A joint in a lunar manipulator is turned by a hardened steel worm. We need the wheel that it drives.

1. Worm: single start, right-handed, module 1, 11.9 mm pitch diameter, 20 degree pressure angle. Its axis passes 20 mm from the wheel's axis, level with the wheel's middle.
2. Ratio 28 to 1, with about 0.12 mm of play in the mesh.
3. Shaft: 8 mm, with a 2 x 2 x 6 key that stands 0.8 mm proud.
4. The wheel is held between a shaft collar and a bearing's inner ring, 7 mm apart. Both touch it only inside 10.6 mm diameter.
5. It turns in a 31 mm bore.
6. Torque 1 N m at up to 70 rpm, in vacuum grease, from -40 to 60 °C.

The yearly need is eight, and low mass matters.

Against a hardened steel worm, the wheel should be the softer partner and run without seizing when grease is thin. Phosphor bronze does both.

With 28 teeth the pitch diameter is 28.1 mm, so 1 N m puts about 71 N on the teeth. Flat-sided teeth would touch the worm at points. These are gashed first, and then a hob of the worm's own pitch diameter, with teeth 0.12 mm thicker than the worm's thread to leave the play, is plunged in, so that the flanks wrap round the worm and touch along lines. The rim gets a shallow throat, 4.95 mm in radius about the worm's axis. The special hob is worth its cost where nobody can replace a worn wheel.

The toothed face is 6 mm wide and the hub 7 mm long, so only the hub's ends, 10.6 mm across, meet collar and bearing. The outside is 30.5 mm, to turn inside the 31 mm bore. The keyway is 1 mm deep. Six 3.5 mm holes between hub and rim save mass.

CAD program (build123d, mm):

```python
"""Worm wheel."""

from math import asin, atan2, cos, degrees, hypot, pi, radians, sin, sqrt, tan
from build123d import *

LEAD_IN = 0.4
EDGE = 0.2
OFFSET = 20  # from the wheel's axis to the worm's
MODULE, TEETH, PRESSURE, BACKLASH = 1, 28, 20, 0.12
WORM_D = 11.9
LEAD_ANGLE = degrees(asin(MODULE / WORM_D))  # under 5 degrees: it locks itself at a friction of 0.08, and below that the motor's detent holds it
WORM_LEAD = pi * MODULE / cos(radians(LEAD_ANGLE))
WHEEL_D = TEETH * WORM_LEAD / pi
WHEEL_FACE, WHEEL_HUB, WHEEL_LENGTH, WHEEL_OUTSIDE = 6, 10.6, 7, 30.5
B688 = (8, 16, 5)
PARALLEL_KEY = (2, 6)
KEYWAY = 1
WHEEL_HOLES = (16.5, 6, 3.5)  # circle, count, diameter


def chamfered(corners):
    """Points of a closed outline; a third number at a corner is its chamfer."""
    points = []
    for before, (u, v, *cut), after in zip(corners[-1:] + corners[:-1], corners, corners[1:] + corners[:1]):
        for p in (before, after) if cut else ():
            share = cut[0] / hypot(p[0] - u, p[1] - v)
            points.append((u + (p[0] - u) * share, v + (p[1] - v) * share))
        points += [] if cut else [(u, v)]
    return points


def half_section(corners):
    """The sketch of a turned piece, from (diameter, z[, chamfer])."""
    with BuildSketch(Plane.XZ) as sketch:
        with BuildLine():
            Polyline(chamfered([(d / 2, *rest) for d, *rest in corners]), close=True)
        make_face()
    return sketch.sketch


def polar(r, angle):
    return r * cos(radians(angle)), r * sin(radians(angle))


def circle_of(pcd, count, start=0):
    return [polar(pcd / 2, start + k * 360 / count) for k in range(count)]


THROAT = WORM_D / 2 - MODULE  # the rim is hollowed to this radius about the worm's axis


def wheel_section():
    face, end = WHEEL_FACE / 2, WHEEL_LENGTH / 2
    return [(B688[0], -end, LEAD_IN), (WHEEL_HUB, -end, EDGE), (WHEEL_HUB, -face), (WHEEL_OUTSIDE, -face), (WHEEL_OUTSIDE, face), (WHEEL_HUB, face), (WHEEL_HUB, end, EDGE), (B688[0], end, LEAD_IN)]


def wheel_flank(z, side, y):
    """Radius and angle of the point on the wheel that the worm's flank touches at the height z, and at y from the worm's axis."""
    r, slope, climb = hypot(y, z), tan(radians(PRESSURE)), WORM_LEAD / (2 * pi)
    along = side * ((WORM_LEAD + BACKLASH) / 4 - (r - WORM_D / 2) * slope) + climb * atan2(z, y)
    contact = (y - OFFSET + WHEEL_D / 2) / (side * slope * y / r + climb * z / r ** 2)
    return hypot(contact, OFFSET - y), degrees(atan2(contact, OFFSET - y) + (along - contact) / (WHEEL_D / 2))


def wheel_gap(z):
    """The gap between two teeth at the height z. It is gashed straight to its root; its flanks wrap round the worm, and touch it along lines."""
    tip, root = sqrt((WORM_D / 2 + MODULE) ** 2 - z * z), WORM_D / 2 + 1.25 * MODULE
    flanks = [[wheel_flank(z, side, y) for y in (THROAT - 0.2, (THROAT + tip) / 2, tip)] for side in (-1, 1)]
    (left, left_root), (right, right_root) = (([polar(*p) for p in flank], polar(OFFSET - root, flank[-1][1])) for flank in flanks)
    with BuildSketch(Plane.XY.offset(z)) as gap:
        with BuildLine():
            ThreePointArc(*left)
            Polyline(left[2], left_root, right_root, right[2])
            ThreePointArc(*right[::-1])
            Line(right[0], left[0])
        make_face()
    return gap.sketch


with BuildPart() as gap:
    loft([wheel_gap(k * (WHEEL_FACE + EDGE) / 4) for k in range(-2, 3)])
with BuildPart() as wheel:
    revolve(half_section(wheel_section()), Axis.Z)
    Torus(OFFSET, THROAT, mode=Mode.SUBTRACT)
    with PolarLocations(0, TEETH, 180 / TEETH):
        add(gap.part, mode=Mode.SUBTRACT)
    Box(B688[0] / 2 + KEYWAY, PARALLEL_KEY[0], WHEEL_LENGTH, align=(Align.MIN, Align.CENTER, Align.CENTER), mode=Mode.SUBTRACT)
    with Locations(circle_of(*WHEEL_HOLES[:2], 30)):
        Hole(WHEEL_HOLES[2] / 2)

result = wheel.part
```
